- Landing cushion under the ground bar of a 243 kg multirotor. Two lie on top of each other under each of its two bars.
- Bar: flat underside, 1,310 mm long, 45 mm wide. Datum: its middle.
- Bolt ends with M5 nuts stand 7.4 mm out of the underside, on the centre line at ±409, ±475, ±567 and ±633 mm. They must not touch the ground, even in a hard landing.
- Case: a level drop of 10 cm, half the mass on each bar, at no more than 8 g.
- Cloth bands 50 mm wide are wound round bar and cushions.
- Gravel, wet grass, dust. Replaced when crushed.
- 80 a year.

The cushion has to stop 122 kg at a steady force, which calls for foam that crushes rather than springs back. At 0.15 MPa, the 56,900 mm² under one bar push with 8.5 kN, about 7 g. Falling 100 mm plus the stroke, the mass is stopped in 16 mm.

Each layer is 15 mm thick, so two give 30 mm. After the drop 14 mm are left, and the bolt ends need 7.4 mm.

The pad is as wide as the bar, 45 mm, and 1,350 mm long, so that it covers the bar's ends by 20 mm. Eight 18 mm holes give the nuts room; without them the pad would not lie flat on the bar. The lower layer has the same holes, so there is only one shape to cut from sheet. Corners are rounded to 6 mm.

The part in CadQuery (millimetres):

```python
"""Ground pad."""

import cadquery as cq

SIDES = (-1, 1)
BAR = 45
INNER_X = 600
RAIL_X = 442
PAD_T = 15
PAD_L = 1350
PAD_HOLE = 18
CLAMP_BOLT = 33


def both(*xs):
    return [s * x for x in xs for s in SIDES]


BAR_BOLTS = both(*(x + u for x in (RAIL_X, INNER_X) for u in both(CLAMP_BOLT)))

pad = (
    cq.Workplane("XY")
    .box(PAD_L, BAR, PAD_T, centered=(True, True, False))
    .edges("|Z")
    .fillet(6)
    .faces(">Z")
    .workplane(origin=(0, 0, PAD_T))
    .pushPoints([(x, 0) for x in BAR_BOLTS])
    .hole(PAD_HOLE)  # room for the rail clamps' nuts
)

result = pad
```
